A tapered glass stopcock key has to be drawn into its seat, and this spring does it. Take the barrel's lower rim as the datum.

The spring pushes up on that rim, a flat glass ring from 17 to 21.5 mm in diameter round an opening. It pushes down on a flat wire clip, whose upper side is 13.5 mm below the rim. The clip crosses any circle from 12 to 20 mm across at four places. The key's tail, 11.4 mm in diameter, runs down the middle and should keep the spring central.

We want 6 N as fitted, and between 3 and 10 N if the room grows or shrinks by 2 mm. The key turns, so one end or the other will slip. Users take the spring off by hand for cleaning. It meets damp, solvents and 121 °C in the autoclave. 600 a year.

The two seats don't match, which makes the spring conical. A parallel coil that fits the tail would miss the barrel's rim; one that fits the rim would hang loose round the tail. The wide end is 20.7 mm outside and lies on the flat ring. The narrow end is 12.1 mm inside, 0.35 mm a side clear of the tail.

It is wound from 1.1 mm stainless 301 spring wire, which stands damp and the autoclave, then stress-relieved and tumbled. The first half turn lies flat on the rim. Two and a half open turns do the work, and two close turns make a firm end for the clip.

The open turns give about 1.2 N/mm. The shape is as fitted; free, it is 5 mm longer, which makes 6 N. With 2 mm more or less room it gives 3.6 or 8.4 N.

CAD program (CadQuery, mm):

```python
"""Spring, as fitted. z = 0 is the wire's centre in the first half turn, 0.55 mm below the barrel's rim; z points up."""

import math

import cadquery as cq

SPRING_WIRE, OPEN_PITCH, CLOSED_PITCH = 1.1, 4.1, 1.15
SEAT_TURN = [(9.8, 0)]
OPEN_TURNS = [(r, OPEN_PITCH) for r in (9.2, 8.5, 8, 7.5, 7)]
CLOSED_TURNS = 4 * [(6.6, CLOSED_PITCH)]
COILS = SEAT_TURN + OPEN_TURNS + CLOSED_TURNS

points = [(COILS[0][0], 0, 0)]
for i, (r, pitch) in enumerate(COILS):
    x, y, z = points[-1]
    side = (-1) ** i
    centre = x - side * r
    points += [
        (
            centre + side * r * math.cos(math.radians(a)),
            side * r * math.sin(math.radians(a)),
            z - pitch * a / 360,
        )
        for a in range(15, 181, 15)
    ]

path = cq.Workplane("XY").spline(points)
start = cq.Plane(origin=path.val().startPoint(), normal=path.val().tangentAt(0))
spring = cq.Workplane(start).circle(SPRING_WIRE / 2).sweep(path, isFrenet=True)

result = spring
```
